- Turns a knob's quarter turn into the 2.5 mm push that opens an air valve, and holds it open against the air.
- Datum: the underside of the fixed cover, which takes the thrust. Heights are upward.
- Cover: 6.45 mm hole, 1.4 long. Below it the housing bore is 8.4 mm.
- Knob: a socket of 6.4 × 2.6 mm from 1.6 to 9.8. It opens the valve anticlockwise, seen from above.
- Acetal stem below: it slides but can't turn. Its top face is at -3.8 when shut and -6.3 when open, with a central hub 3.75 mm across and 1.2 high. It will carry a track matching this part's, between 4 and 8 mm across.
- The stem pushes up with 34 N on opening at 7 bar, 60 N at 15 bar, and 31 N when resting open at 15 bar.
- Knob torque: at most 0.3 N m, at up to 15 bar. Greased; 100,000 a year.

A face cam gives the push and, unlike a screw, a level rest. It is moulded in PA6-GF30: stiff enough for a thin tongue, and a different plastic from the acetal it runs on.

Two lobes balance the load. Each has a ramp, a 7° crest, an 8° flank and a shelf 0.2 mm lower. With the same track on the stem, the turn is 68° of ramp, two crests and the flank: 90°. Crests then rest on level shelves, so air can't turn the knob back. The crown is 2.8 mm high, 0.1 mm more than stroke and drop need, so the ramps still push at the shut stop.

At a 3.1 mm radius the ramp rises at 36°. With friction of 0.1, 34 N needs about 0.11 N m, and the 60 N at 15 bar about 0.2 N m, within the 0.3 allowed.

The 8.15 mm disc bears on the cover, the 6.2 mm journal turns in it, and a 2.4 mm tongue takes the knob. A flat on the rim keeps the gate's stub off the bore.

The model, in build123d:

```python
"""Cam."""

from build123d import *

CORE_DRAFT = 0.6
PLAY = 0.25
TURN = 90
CAM_BORE = 8.4
GAP, LIFT, DETENT = 0.7, 1.8, 0.2
STROKE = GAP + LIFT
TRACK_D, CROWN_D, CREST_ANGLE, DETENT_ANGLE, SHELF_ANGLE, RUN_ON = 4, 8, 7, 8, 16, 0.1  # the ramp runs on past the shut stop
CAM_D, CROWN_H = CAM_BORE - PLAY, STROKE + DETENT + RUN_ON
RAMP_ANGLE = (TURN - 2 * CREST_ANGLE - DETENT_ANGLE) * CROWN_H / (STROKE + DETENT)
GATE_FLAT = 3.5  # from the axis: a flat on the rim keeps the stub of the mould's gate off the bore
CAM_T, JOURNAL_D, JOURNAL_H, JOURNAL_BORE, TONGUE_T, TONGUE_H = 0.9, 6.2, 1.5, 3, 2.4, 6.5
UP = (0, 0, 1)


def outline(*points, plane=Plane.XZ):
    """A closed outline, to revolve or extrude."""
    with BuildSketch(plane) as sketch:
        Polygon(*points, align=None)
    return sketch.sketch


def sectors(inner_d, outer_d, angle, starts, z):
    """Ring sectors of that angle at height z, one from each of the starts."""
    with BuildSketch(Plane.XY.offset(z)) as sketch:
        for start in starts:
            with BuildLine():
                inner, outer = (CenterArc((0, 0), d / 2, start, angle) for d in (inner_d, outer_d))
                Line(inner @ 0, outer @ 0)
                Line(inner @ 1, outer @ 1)
            make_face()
    return sketch.sketch


def tongue(play, z):
    """The journal's section with the two flats by which the knob turns the cam."""
    with BuildSketch(Plane.XY.offset(z)) as sketch:
        Circle((JOURNAL_D + play) / 2)
        Rectangle(2 * JOURNAL_D, TONGUE_T + play, mode=Mode.INTERSECT)
    return sketch.sketch


def crown(inner_d):
    """Two lobes on z = 0, each with a helical ramp, a flat crest, the detent's helical flank and a flat shelf."""
    flank, wide = DETENT_ANGLE / 2, (inner_d - 1, CROWN_D + 1)
    foot, span = -flank - CREST_ANGLE - RAMP_ANGLE, RAMP_ANGLE + CREST_ANGLE + DETENT_ANGLE + SHELF_ANGLE
    with BuildPart() as lobe:
        ramp = sectors(*wide, span + TURN / 2, [foot], 0).face()
        add(Solid.extrude_linear_with_rotation(ramp, (0, 0, 0), (0, 0, CROWN_H), RAMP_ANGLE))
        extrude(sectors(inner_d, CROWN_D, span + DETENT_ANGLE, [foot - DETENT_ANGLE], 0), CROWN_H, dir=UP, mode=Mode.INTERSECT)
        notch = sectors(*wide, TURN / 2, [flank], CROWN_H - DETENT).face()
        add(Solid.extrude_linear_with_rotation(notch, (0, 0, CROWN_H - DETENT), (0, 0, 2 * DETENT), -2 * DETENT_ANGLE), mode=Mode.SUBTRACT)
    with BuildPart() as lobes:
        with PolarLocations(0, 2):
            add(lobe.part)
    return lobes.part


disc, journal = CAM_D / 2, JOURNAL_D / 2
with BuildPart() as cam:
    # the disc that bears against the cover, the cored journal, the tongue and the crown
    revolve(outline((0, -CAM_T), (disc, -CAM_T), (disc, 0), (journal, 0), (journal, JOURNAL_H), (0, JOURNAL_H)), Axis.Z)
    Cylinder(JOURNAL_BORE / 2, 2 * CAM_T, mode=Mode.SUBTRACT)
    extrude(tongue(0, JOURNAL_H), TONGUE_H, taper=CORE_DRAFT)
    with Locations(Location((0, 0, -CAM_T), (180, 0, 0))):
        add(crown(TRACK_D))
    split(bisect_by=Plane.ZX.offset(GATE_FLAT), keep=Keep.BOTTOM)

result = cam.part
```
